A plastic cap under a robot's forearm is held by screws that enter from the side, well away from the cap. We need the link between one such screw and the cap, 200 a year, hidden inside the arm.

The M2.5 screw comes through a flat Ø8 pad on the inside of the forearm's wall and has to find its thread in this part. Measured from the screw's axis, the cap's boss has its face 53 mm along the arm; the boss's own axis runs parallel to the arm, 7 mm inward of the pad. The boss takes a 2.9 mm tapping screw. A tongue 1.1 mm thick stands 1.5 mm above the boss's face, between 3.2 and 5.2 mm further inward. The cap's seal pushes back with up to 50 N along the arm.

An L of bent sheet reaches from the pad to the boss. I choose DC01 steel, 2 mm thick and zinc plated: the M2.5 thread gets more than four turns in it, which aluminium or plastic of that thickness would hold less well.

The long leg is 8 mm wide and lies flat on the pad. It runs 4 mm past the thread, and its foot ends 53 mm from it, on the boss's face. The foot is 9.5 mm deep, with a Ø3.4 hole for the tapping screw.

One screw alone would let the strap swing round. A notch of 1.5 × 1.5 mm in the end of the foot takes the boss's tongue and stops that.

The 50 N act about 6 mm off the leg's middle. At the threaded hole, where 5.5 mm of width are left, it bends with at most 50 × 6 / 3.67 = 82 MPa, below the steel's yield.

CAD program (CadQuery, mm):

```python
"""Cover strap 53. Tapped for the side screw. The notch in its foot keeps it from turning on its boss.
x runs along the arm from the side screw's axis toward the cap, and z outward from the long leg's inner face, so the pad lies at z = 2."""

import cadquery as cq

CLEARANCE = {2.5: 2.9, 3: 3.4, 4: 4.5, 5: 5.5, 8: 9}
COVER_M = 2.5
STRAP_WIDTH, STRAP_T, STRAP_TIP, STRAP_FOOT, STRAP_NOTCH = 8, 2, 4, 9.5, 1.5  # a bent steel strap reaches from a cover to each of its side screws
STRAP_HOLE = 5
length = 53

t = STRAP_T
strap = (
    cq.Workplane("XZ")
    .polyline([(-STRAP_TIP, 0), (length - t, 0), (length - t, -STRAP_FOOT), (length, -STRAP_FOOT), (length, t), (-STRAP_TIP, t)])
    .close()
    .extrude(STRAP_WIDTH / 2, both=True)
)
for corner, radius in (((length - t, 0, 0), t), ((length, 0, t), 2 * t)):
    strap = strap.edges(cq.selectors.NearestToPointSelector(corner)).fillet(radius)

foot_cuts = (
    cq.Workplane("YZ", origin=(length, 0, 0))
    .moveTo(0, -STRAP_HOLE)
    .circle(CLEARANCE[3] / 2)
    .moveTo(0, -STRAP_FOOT)
    .rect(STRAP_NOTCH, 2 * STRAP_NOTCH)
    .extrude(-t)
)
screw_hole = cq.Workplane("XY").circle(COVER_M / 2).extrude(t)
strap = strap.cut(foot_cuts).cut(screw_hole)

result = strap
```
